Design the gear that drives a small servo's output. It turns on a fixed 1.5 mm pin between two thrust faces 6.95 mm apart; heights are from the lower one.
1. It drives a 32-tooth wheel, module 0.3, 20°, shifted in 0.35 module, 6.45 mm away, from 0.15 to 4.35.
2. Above that wheel, on the same axis, the output shaft is 4.3 mm thick up to 7.15, then 6.8 mm.
3. It is driven by an 11-tooth pinion, module 0.25, shifted out 0.35 module, 5.25 mm away, from 4.6 to 7.25.
4. Torque at stall is about 0.23 N m, for seconds at a time, in both directions. Speed is about 350 rpm.
5. Greased, dry surroundings; 10,000 a year.

From the distances, the wheel has 31 teeth and the pinion 11. At stall the pinion's teeth push with 0.23/0.00165 = 139 N, which calls for hardened steel. Wheel and pinion are metal injection moulded together, so no press joint has to carry 0.23 N m on so small a diameter. The bore is reamed before hardening.

The wheel must overlap the output wheel to fit at all. It therefore sits on top, 0.35 mm above its neighbour, and runs beside the thin part of the output shaft with 0.26 mm to spare. Its face is 2.2 mm, and its top stays 0.25 mm under the thicker shaft.

The pinion is 4.65 mm long and covers its partner's whole face. Between its tooth roots and the 1.52 mm bore lies a rim of 0.61 mm. The gear has 0.05 mm of end play on each side.

CAD program (CadQuery, mm):

```python
"""Fourth gear. Heights here are from its underside, which lies 0.05 mm above the lower thrust face."""

from math import acos, atan2, cos, degrees, pi, radians, sin, sqrt, tan
import cadquery as cq

LENGTH = 27.2
LEAD_IN = 0.3
PRESSURE_ANGLE, SHIFT, TIP_CUT, ROOT_RISE = 20, 0.35, 0.05, 0.55  # in modules: pinions are shifted out and topped, wheels shifted in; height of the round root
MESH_4 = (0.25, 11, 31, 0.02)
MESH_5 = (0.3, 11, 32, 0.025)
ROOT_ROOM = 0.01  # the round root of the pinion lies so much deeper, clear of the wheel's tips
SPAN_4, SPAN_5 = [module * (pinion + wheel) / 2 for module, pinion, wheel, _ in (MESH_4, MESH_5)]
OUTPUT_Y = LENGTH / 2 - 6.0
MAIN_PIN_X, CENTRE_PIN_X = 1.0, -1.15  # the pins stand in a zigzag, which makes room for larger gears
OUTPUT_AT = cq.Vector(0, OUTPUT_Y)
MAIN_PIN_AT = cq.Vector(MAIN_PIN_X, OUTPUT_Y - sqrt(SPAN_5 ** 2 - MAIN_PIN_X ** 2))
CENTRE_PIN_AT = cq.Vector(CENTRE_PIN_X, MAIN_PIN_AT.y - sqrt(SPAN_4 ** 2 - (MAIN_PIN_X - CENTRE_PIN_X) ** 2))
MAIN_PIN_D = 1.5
BORE_LEAD = 0.1
play, length, face = 0.02, 6.85, 2.2


def heading(start, end):
    """The angle from +x at which one axis is seen from another."""
    return degrees(atan2(end.y - start.y, end.x - start.x))


def toothed(z, module, teeth, shift, first, thinner=0.0, shorter=0.0, deeper=0.0):
    """Involute teeth with a full round root in each gap, the first of them so many degrees from +x."""
    pitch_r, pressure = module * teeth / 2, radians(PRESSURE_ANGLE)
    base_r, root_r, tip_r = pitch_r * cos(pressure), pitch_r + module * (shift - 1.25) - deeper, pitch_r + module * (shift + 1 - shorter)
    half = (module * (pi / 2 + 2 * shift * tan(pressure)) - thinner) / (2 * pitch_r) + tan(pressure) - pressure
    start_r = max(base_r, root_r + ROOT_RISE * module)
    radii = [start_r + (tip_r - start_r) * share for share in (0, 0.05, 0.25, 0.6, 1)]
    flank = [(r, half - tan(acos(base_r / r)) + acos(base_r / r)) for r in radii]
    foot, land = flank[0][1], flank[-1][1]

    def at(k, r, turn):
        whole = radians(first) + 2 * pi * k / teeth + turn
        return r * cos(whole), r * sin(whole)

    outline = cq.Workplane("XY", origin=(0, 0, z)).moveTo(*at(0, start_r, -foot))
    for k in range(teeth):
        outline = (
            outline
            .spline([at(k, r, -turn) for r, turn in flank[1:]], includeCurrent=True)
            .threePointArc(at(k, tip_r, 0), at(k, tip_r, land))
            .spline([at(k, r, turn) for r, turn in flank[-2::-1]], includeCurrent=True)
            .threePointArc(at(k, root_r, pi / teeth), at(k, start_r, 2 * pi / teeth - foot))
        )
    return outline.close()


def pinion_teeth(z):
    """The pinion of mesh 5, with a tooth toward its wheel."""
    module, teeth, _, _ = MESH_5
    return toothed(z, module, teeth, SHIFT, heading(MAIN_PIN_AT, OUTPUT_AT), shorter=TIP_CUT, deeper=ROOT_ROOM)


def wheel_teeth(z):
    """The wheel of mesh 4, with a gap toward its pinion."""
    module, _, teeth, backlash = MESH_4
    return toothed(z, module, teeth, -SHIFT, heading(MAIN_PIN_AT, CENTRE_PIN_AT) + 180 / teeth, thinner=backlash)


def bore(d, length):
    """A bore with a lead-in at both ends."""
    r = d / 2
    return (
        cq.Workplane("XZ")
        .polyline([(0, 0), (r + BORE_LEAD, 0), (r, LEAD_IN), (r, length - LEAD_IN), (r + BORE_LEAD, length), (0, length)])
        .close()
        .revolve(360, (0, 0, 0), (0, 1, 0))
    )


# The shop's hobs begin at module 0.3, so the pair is moulded together instead of being hobbed and pressed
result = (
    wheel_teeth(length - face).extrude(face)
    .union(pinion_teeth(0).extrude(length - face))
    .cut(bore(MAIN_PIN_D + play, length))
)
```
